Airbeds have plain openings, and the valve head of a foot pump only grips tyre valves. This adaptor joins the two.

- Airbed side: seals by hand pressure in openings of 6 to 9 mm.
- Pump side: is gripped like a Schrader stem, 7.7 mm in diameter, by a rubber bore of 7 mm. The port's mouth is a 9.7 mm hole in hard plastic.
- The port is 11 mm deep. From its bottom a pin 2 mm thick stands up 4.5 mm, and it must not block the air.
- Storage: snaps into an eye with a 5 mm bore, 5 mm long, that narrows to 4.6 mm over its last 1.5 mm.
- Low pressure only; must not scratch or cut the airbed.
- 50,000 a year.

Hardly any pressure and a soft airbed to protect: polypropylene, injection moulded in one piece, 29 mm long.

The airbed end is a cone that grows from 5 to 10 mm over 12.5 mm, so any opening from 6 to 9 mm meets it somewhere along its length.

The tip goes into the airbed first, and a sharp corner on its outer rim, 4.4 mm across, can scratch. So the rim has a radius of 0.5 mm, which leaves a flat 0.8 mm wide round the air passage.

At its widest the cone ends in a shoulder. Since 10 mm does not pass the port's 9.7 mm mouth, the shoulder stops the stem about 10 mm in, 1 mm short of the bottom. The stem itself tapers from 7.8 to 7.6 mm, for the mould and for an easy start in the rubber.

The air passage is 2 mm at the tip and widens evenly to 5 mm at the stem's end. There the 2 mm pin stands inside it with room all round, and a single tapered core forms the whole bore.

Below the cone is a 4.6 mm neck, 1.5 mm long, behind a 5 mm body. The storage eye's lip snaps into it.

The part in FreeCAD (millimetres):

```python
"""Airbed nozzle."""

import FreeCAD as App
import Part
from FreeCAD import Vector

SCHRADER = 7.7
AIRBED_NOZZLE = (10, 15, 25)
NOZZLE_BORE = 2
EYE_H = 5
EYE_D = 5


def turned(corners):
    """A solid of revolution about z through corners (r, z)."""
    points = [Vector(r, 0, z) for r, z in corners]
    profile = Part.Face(Part.makePolygon(points + points[:1]))
    return profile.revolve(Vector(0, 0, 0), Vector(0, 0, 1), 360)


EYE_RING = [(EYE_D / 2 - r, EYE_H / 2 - z) for r, z in ((0, 2.5), (0.2, 1.5), (0.2, 0))]  # the neck that the storage eye's lip snaps into; z here counts back from the eye's end, and the part's own z = 0 is the eye's middle


def outer_rim(body, z):
    """The widest circular edge at height z."""
    circles = [e for e in body.Edges
               if isinstance(e.Curve, Part.Circle) and abs(e.Curve.Center.z - z) < 1e-5]
    return max(circles, key=lambda e: e.Curve.Radius)


def adaptor(wide, shoulder, end):
    """A cone on a stem that has the size of a Schrader 8V1 valve."""
    r, h, stem = EYE_D / 2, EYE_H / 2, SCHRADER / 2
    body = turned([(NOZZLE_BORE / 2, -h - 1.5), (r - 0.3, -h - 1.5), (r, -h), *EYE_RING, (r, h),
                   (wide / 2, shoulder), (stem + 0.05, shoulder + 1), (stem - 0.05, end), (2.5, end)])
    # round the outer rim of the stem, then that of the tip, which must not scratch the airbed
    body = body.makeFillet(0.4, [outer_rim(body, end)])
    return body.makeFillet(0.5, [outer_rim(body, -h - 1.5)])


result = adaptor(*AIRBED_NOZZLE)
Part.show(result)
```
